Under the lid of a 12 kV breaker, six bushings end in bolted copper joints. The bare link end comes within 59 mm of the earthed tank wall, so each joint needs an insulating cover, fitted from below.

Measured from the link's underside, on the bolt's axis:
- Upward: the link, 8 mm thick and 40 mm wide with a round end (three of the six links are packs of 16 foils, whose stepped ends reach up to 23.75 mm from the axis, toward the tank wall); a copper pad 40 mm across and 15 mm high; then the bushing's resin, about 36 mm across. The cover must lap the resin by 10 mm.
- Downward: washers of 37 x 3 and 29 x 3 mm, then an M12 bolt head, 18 mm across flats and 7.5 mm high.
- The link leaves to one side and bends down with 10 mm inside radius. Its riser stands at least 29 mm from the axis.

The space inside is filled with RTV silicone. The cover must hold itself in place until this has cured. Temperature is -25 to +40 °C, plus the joint's own heat at 630 A. We need 12,000 a year.

The cover has to grip a bolt head, stand the joint's heat and bond to a silicone filling, so it is itself silicone, pressed in a closed mould.

It is a cup with 4 mm walls and a 49 mm bore, which leaves 4.5 mm for the filling round the pad, and 0.75 mm at the end of a pack's lowest foil. Its outside is 57 mm, so it passes the link's riser, 29 mm from the axis, by 0.5 mm. The rim stands 33 mm above the link's underside: 8 + 15 mm for link and pad, and 10 mm over the resin.

A notch 42 mm wide lets the link out. It reaches 9 mm below the link's underside, because the link is already bending down where it crosses the wall. Upward it is open to the rim, so that the cover can be pushed on from below. On that side, which faces away from the tank wall, the cover does not lap the resin: only the filling covers pad and resin there, so it must be a paste that does not run out.

On the floor stands a ring with a 19 mm bore. The bolt head measures 20.8 mm over its corners, so the ring grips it and holds the boot while the filling cures. The mould's core forms cup and notch together.

The part in CadQuery (millimetres):

```python
"""Tail boot. Covers pad, link end, washers and bolt where they face the tank's wall."""

import cadquery as cq

HEX_HEAD = {6: (10, 4), 8: (13, 5.3), 10: (16, 6.4), 12: (18, 7.5), 16: (24, 10)}
LARGE = {4: (4.3, 12, 1), 12: (13, 37, 3)}  # ISO 7093
CONICAL = {8: (8.4, 18, 2), 12: (13, 29, 3)}  # DIN 6796, drawn flat as tightened
TAIL_PAD_T = 15
BAR_W = 40
BAR_T = 8
LINK_BEND = 10
BOOT_T = 4
TAIL_BOOT_BORE = 49
TAIL_BOOT_LAP = 10


def boot_notch(depth):
    """Where the link leaves a boot, toward +x."""
    return (
        cq.Workplane("YZ")
        .center(0, BAR_W - depth)
        .rect(BAR_W + 2, 2 * BAR_W)
        .extrude(BAR_W)
        .edges("|X")
        .fillet(1)
    )


BAR_BOLT_HEAD = CONICAL[12][2] + HEX_HEAD[12][1]
TAIL_BOOT_RIM = BAR_T + TAIL_PAD_T + TAIL_BOOT_LAP
TAIL_BOOT_NOTCH = LINK_BEND - 1

floor = -LARGE[12][2] - BAR_BOLT_HEAD
rim = TAIL_BOOT_RIM
notch = TAIL_BOOT_NOTCH


def tail_boot_room(grow):
    return cq.Workplane("XY", origin=(0, 0, rim)).circle(TAIL_BOOT_BORE / 2 + grow)


room = tail_boot_room(0).extrude(floor - rim).faces("<Z").edges().fillet(BOOT_T)

grip = HEX_HEAD[12][0] + 1
collar = (
    cq.Workplane("XY", origin=(0, 0, floor))
    .circle(grip / 2 + BOOT_T)
    .circle(grip / 2)
    .extrude(HEX_HEAD[12][1] - 0.5)
)

cup = (
    tail_boot_room(BOOT_T)
    .extrude(floor - BOOT_T - rim)
    .faces("<Z")
    .edges()
    .fillet(2 * BOOT_T)
    .cut(room)
    .union(collar)
    .cut(boot_notch(notch))
)

result = cup
```
